- Job: the outer skin between the wheels on the right side of a patrol robot. For service it drops 12 mm off its pins, then comes off sideways.
- Datum: the point on the road midway between the axles; x forward, distances outward from the centreline.
- Neighbours fore and aft: end shells that start at x = ±391, where the body's surface is 335 mm out in front and 314 mm out behind. It is widest, 356 mm, at x = 30.
- Above: a rubber strip at 594 mm, whose lip hangs 6 mm down outside the skin. Below: a bracket that the foot stands on at 198 mm.
- Fixing: two flanges, glued inside after forming. The upper one slips up over four pins under an aluminium plate; the one in the foot is screwed to the bracket.
- Wheel arches: the tyres stand 393 mm out. The skin turns inward and meets liners 263 mm out. The arch walls pass x = 160 and −194 at 300 mm up and slope from there toward x = 312 and −319 at 560 mm, but end under the arch's roof, which rises from about 480 mm at the liners to 495 mm at the outer skin.
- Two flashing lamps need 104 × 32 mm openings at x = 112 and −190, 551 mm up.
- Two twin ultrasonic sensors with 18 mm probes 26 mm apart, 553 mm up, one near each end.
- Load: a 300 N knee or shove. Stones, sun, frost.
- 20 a year.

This is a shallow tray, open toward the robot, so it forms in one pull from a single tool. ASA sheet of 4.5 mm leaves a wall of about 3 mm after the draw.

The arch walls turn inward to 264 mm, 1 mm short of the liners. They are the deepest part of the draw, so they lean by 0.04, about 2.3°, to release, and the edges are rounded.

A raised panel stands out to 374 mm between the arches. Its sloping sides stiffen the large flat area where a knee would push, and it stays inside the tyres' width.

Top, foot and ends are trimmed after forming, and the ends stop 2 mm short of the end shells. The lamp openings are routed. The sensor holes are 18.2 mm, drilled in a jig square to the curved surface. Then the shell is painted.

The 2 mm gaps at the ends are for the sun. From 20 to 60 °C each end of the ASA skin moves out by 389 × 40 × 0.000095 = 1.5 mm. The end shell grows about 0.5 mm toward it, which the growth of the aluminium plate that carries both just makes up for. So 0.5 mm stays open at 60 °C. Gaps of 1 mm would close before 50 °C, and the painted edges would press on each other.

The part in FreeCAD (millimetres):

```python
"""Right flank."""

import math
import FreeCAD as App
import Part
from FreeCAD import Vector

SIDES = (1, -1)
WALL = 3
BELT = (-590, 30, 600, 356, 3.6, 3)
SKIRT_Z = 198
BELT_Z = 594
SEAM_X = 389  # 2 mm short of the end shells, since the skin grows in the sun
ARCH_SEAM_Y = 264
LINER = [(112, 100), (112, 330), (186, 444), (250, 478), (420, 512)]  # y, z of an arch's inner wall and roof
ARCH_WALL = {1: [(156, 90), (160, 300), (312, 560)], -1: [(-187, 90), (-194, 300), (-319, 560)]}  # x, z of the wall between wheel and flank
ARCH_R = 42
ARCH_KNEE_R = 80
ARCH_DRAFT = 0.04
LIP_R = 7
PANEL_FOOT, PANEL_FACE = [(-272, 524), (264, 524), (116, 222), (-152, 222)], [(-249, 486), (234, 486), (106, 238), (-141, 238)]  # x, z
PANEL_Y = (334, 374)
FLASHER_X, FLASHER_Z, FLASHER = {"Red": -190, "Blue": 112}, 551, (104, 32)
SONAR_PITCH, SONAR_D, SONAR_Z = 26, 18, 553
FLANK_SONARS = (64, 121)  # bearings
Z = Vector(0, 0, 1)


def shifted(line, by):
    """An open polyline moved to its left."""
    normals = [Vector(a[1] - b[1], b[0] - a[0], 0).normalize() for a, b in zip(line, line[1:])]
    mitres = [(m + n) * (1 / (1 + m.dot(n))) for m, n in zip([normals[0], *normals], [*normals, normals[-1]])]
    return [(p[0] + by * m.x, p[1] + by * m.y) for p, m in zip(line, mitres)]


def rounded(points, radii):
    """The face of a polygon, with one radius for each corner."""
    corners = []
    for k, (point, radius) in enumerate(zip(points, radii)):
        if not radius:
            corners.append((point, None, point))
            continue
        u = (points[k - 1] - point).normalize()
        v = (points[(k + 1) % len(points)] - point).normalize()
        half = u.getAngle(v) / 2
        reach = radius / math.tan(half)
        middle = point + (u + v).normalize() * (radius / math.sin(half) - radius)
        corners.append((point + u * reach, middle, point + v * reach))
    edges = []
    for (start, middle, end), following in zip(corners, [*corners[1:], corners[0]]):
        if middle is not None:
            edges.append(Part.Arc(start, middle, end).toShape())
        edges.append(Part.LineSegment(end, following[0]).toShape())
    return Part.Face(Part.Wire(edges))


def stadium(length, width, x, z):
    """An upright slot in the XZ plane."""
    a, r = (length - width) / 2, width / 2
    return Part.Face(Part.Wire([
        Part.LineSegment(Vector(x - a, 0, z - r), Vector(x + a, 0, z - r)).toShape(),
        Part.Arc(Vector(x + a, 0, z - r), Vector(x + a + r, 0, z), Vector(x + a, 0, z + r)).toShape(),
        Part.LineSegment(Vector(x + a, 0, z + r), Vector(x - a, 0, z + r)).toShape(),
        Part.Arc(Vector(x - a, 0, z + r), Vector(x - a - r, 0, z), Vector(x - a, 0, z - r)).toShape(),
    ]))


def spot(z, turn):
    """The point of the skin at height z and bearing turn (degrees from the front)."""
    rear, widest, front, half, n_front, n_rear = BELT
    c, s = math.cos(math.radians(turn)), math.sin(math.radians(turn))
    n, reach = (n_front, front - widest) if c > 0 else (n_rear, widest - rear)
    r = (abs(c) ** n + abs(s) ** n) ** (-1 / n)
    return Vector(widest + reach * r * c, half * r * s, z)


def outward(turn):
    return (spot(0, turn + 0.5) - spot(0, turn - 0.5)).cross(Z).normalize()


def ring(z, inset=0):
    """The outline at height z of a surface that lies inset under the skin."""
    points = [spot(z, turn) - outward(turn) * inset for turn in range(180, 540, 6)]
    curve = Part.BSplineCurve()
    curve.interpolate(Points=points, PeriodicFlag=True, Parameters=[float(k) for k in range(len(points) + 1)])
    return Part.Wire([curve.toShape()])


def band(z0, z1, inset=0):
    return Part.Face(ring(z0, inset)).extrude(Vector(0, 0, z1 - z0))


def normal(face):
    u0, u1, v0, v1 = face.ParameterRange
    return face.normalAt((u0 + u1) / 2, (v0 + v1) / 2)


def edges_between(shape, one, other):
    """The edges that a face of one kind shares with a face of the other."""
    first = [e for f in shape.Faces if one(normal(f)) for e in f.Edges]
    return [e for f in shape.Faces if other(normal(f)) for e in f.Edges if any(e.isSame(o) for o in first)]


def arch(way, inset):
    """The room of the left front (1) or left rear (-1) wheel; its walls have draft."""
    liner, wall = shifted(LINER, inset), shifted(ARCH_WALL[way], way * inset)
    lean = Vector(way * ARCH_DRAFT, -1, 0)
    roof = rounded([Vector(0, y + 9, z - 7) for y, z in [*liner, (liner[-1][0], 100)]],
                   [0, 90 + inset, 70 + inset, 150 + inset, 0, 0])
    side = rounded([Vector(x, BELT[3], z) - lean * 80 for x, z in [*wall, (way * 800, 560), (way * 800, 90)]],
                   [0, ARCH_KNEE_R + inset, 0, 0, 0])
    room = roof.extrude(Vector(way * 700, -14, 12)).common(side.extrude(lean * 350)).Solids[0]
    is_wall = lambda n: n.x * way < -0.5
    is_roof = lambda n: abs(n.x) < 0.1 and n.z - n.y > 0.5
    return room.makeFillet(ARCH_R + inset, edges_between(room, is_wall, is_roof))


def band_face(shape, inset):
    """The face of the body's side, found by a point above the panel."""
    point = Part.Vertex(spot(560, 90) - Vector(0, inset, 0))
    return min(shape.Faces, key=lambda f: f.distToShape(point)[0])


def lower_skin(inset=0):
    """The left side of the body under the belt line, a little longer than the flank."""
    skin = band(130, 615, inset).common(Part.makeBox(840, 200, 485, Vector(-420, 200, 130)))
    skin = skin.cut([arch(way, inset) for way in SIDES]).Solids[0]
    lips = [e for e in band_face(skin, inset).Edges
            if 131 < e.CenterOfMass.z < 614 and abs(e.CenterOfMass.x) < 419]
    skin = skin.makeFillet(LIP_R + 1 - inset, lips)

    outlines = []
    for outline, y in zip((PANEL_FOOT, PANEL_FACE), PANEL_Y):
        points = [Vector(x, y, z) for x, z in outline]
        outlines.append(Part.makePolygon([*points, points[0]]))
    panel = Part.makeLoft(outlines, True)
    if inset:
        panel = Part.Solid(panel.makeOffsetShape(-inset, 1e-4, inter=True, join=2))
    panel = panel.makeFillet(LIP_R - inset, [e for e in panel.Edges if e.CenterOfMass.y > PANEL_Y[0] + inset + 1])

    whole = skin.fuse(panel).Solids[0]
    foot = min(band_face(whole, inset).Wires, key=lambda w: w.Length)
    return whole.makeFillet(LIP_R - 2 + inset, foot.Edges)


def sonar_holes():
    """Holes that are drilled in the shell after forming."""
    holes = []
    for turn in FLANK_SONARS:
        out = outward(turn)
        for side in SIDES:
            centre = spot(SONAR_Z, turn) + Z.cross(out) * (side * SONAR_PITCH / 2)
            holes.append(Part.makeCylinder((SONAR_D + 0.2) / 2, 30, centre - out * 18, out))
    return holes


def make_left_flank():
    box = Part.makeBox(2 * SEAM_X, 400 - ARCH_SEAM_Y, BELT_Z - SKIRT_Z, Vector(-SEAM_X, ARCH_SEAM_Y, SKIRT_Z))
    shell = lower_skin().common(box).cut(lower_skin(WALL))
    flashers = [stadium(*FLASHER, x, FLASHER_Z).extrude(Vector(0, 400, 0)) for x in FLASHER_X.values()]
    return shell.cut(flashers + sonar_holes())


def make_right_flank():
    return make_left_flank().mirror(Vector(0, 0, 0), Vector(0, 1, 0))


result = make_right_flank()
Part.show(result)
```
